Four posts carry the moving frame of a nailing tool, 6,000 a year. Heights are below the fixed deck. A shoulder screw, 16 mm thick with an M12 x 18 end, slides through the deck, and its shoulder ends at 35 mm. The frame's top face is at 146 mm and takes an M10 screw from below that enters 19 mm. A spring 32 mm outside and 26 inside must be seated at 70 mm. The frame rises 20 mm, until a 5 mm buffer ring round the shoulder screw, resting on the post, meets the deck. Nailing recoil also pushes sideways.

Stroke and buffer put the post's top at 25 mm below the deck, and the frame's face puts its foot at 146, so it is 121 mm long.

The lower 76 mm keeps the full 32 mm of the drawn bar, but for two flats. Above that the post is necked to 25, and the step carries the spring, while the neck guides it from inside with 0.5 mm all round.

The shoulder screw ends 10 mm below the post's top, so the top is bored 16 wide and 10 deep. The screw's shoulder sits in that bore and takes the sideways push, which spares the M12 thread. For that the bore is finished to 16 H7, true to the thread: at a general tolerance of 0.2 mm either way it could refuse the shoulder, or leave the push to the thread. The model draws a plain 16, and a comment in it calls for the fit. The wall there is 4.5 mm. The foot is tapped M10, 22 deep.

If the post were round all over, nothing would keep it from turning while the screws in its two ends are tightened, and a slack one can work loose under recoil. So it has two spanner flats, 27 mm across and 15 long, from 10 to 25 mm above the foot.

C45 steel gives strong threads at low cost. Only the neck, the ends and those flats are machined, and the post is then blackened.

The model, in CadQuery:

```python
"""Tool post. Its foot stands on z = 0, 146 below the deck, and z points up to the deck.

FRAME_Z, DECK_Z, BUSH_FLOOR and POST_TOP are heights from the face of the robot's flange, 60 above the deck's underside."""

import cadquery as cq

BREAK = 0.5
PITCH = {3: 0.5, 4: 0.7, 5: 0.8, 6: 1, 8: 1.25, 10: 1.5, 12: 1.75, 16: 2, 20: 2.5, 24: 3}

SHOULDER_D = 16
SHOULDER_LENGTH = 60
SHOULDER_THREAD = (12, 18)
BUSH_LENGTH = 25
BUSH_FLANGE = (28, 3)
ADAPTER_THICK = 50
DECK_THICK = 10
POST_D = 32
POST_NECK = 25
SPANNER_FLATS = (27, 10 + 5, 15) if False else (27, 10, 15)  # width across, height above the foot, length; they hold the post while its screws are tightened
FRAME_Z, DECK_Z = -206, -ADAPTER_THICK - DECK_THICK
TOOL_STROKE = 20
STROKE_BUFFER = (SHOULDER_D - 0.5, 24, 5)
BUSH_FLOOR = DECK_Z + BUSH_LENGTH - BUSH_FLANGE[1]
SPRING_LENGTH = 70
POST_TOP = DECK_Z - TOOL_STROKE - STROKE_BUFFER[2]
POST_LENGTH = POST_TOP - FRAME_Z
POST_RECESS = SHOULDER_LENGTH - (BUSH_FLOOR + BUSH_FLANGE[1] - POST_TOP)
POST_SEAT = DECK_Z - SPRING_LENGTH - FRAME_Z
FOOT_THREAD = (10, 22)


def make_tool_post():
    post = (
        cq.Workplane("XY")
        .circle(POST_D / 2)
        .extrude(POST_SEAT)
        .edges("%CIRCLE")
        .chamfer(BREAK)
        .faces(">Z")
        .workplane()
        .circle(POST_NECK / 2)
        .extrude(POST_LENGTH - POST_SEAT)
        .faces(">Z")
        .edges()
        .chamfer(BREAK)
    )

    d, depth = FOOT_THREAD
    post = post.faces("<Z").workplane().hole(d, depth)
    post = post.faces("<Z").workplane().hole(d - PITCH[d], depth + 2.5 * PITCH[d])

    # the bore for the screw's shoulder is finished to 16 H7, true to the M12 thread
    d, depth = SHOULDER_THREAD[0], POST_RECESS + SHOULDER_THREAD[1] + 4
    post = post.faces(">Z").workplane().cboreHole(d, SHOULDER_D, POST_RECESS, depth)
    post = post.faces(">Z").workplane().hole(d - PITCH[d], depth + 2.5 * PITCH[d])

    across, start, length = SPANNER_FLATS
    flats = (
        cq.Workplane("XY", origin=(0, 0, start))
        .pushPoints([((across + POST_D) / 2, 0), (-(across + POST_D) / 2, 0)])
        .rect(POST_D, 2 * POST_D)
        .extrude(length)
    )
    return post.cut(flats)


result = make_tool_post()
```
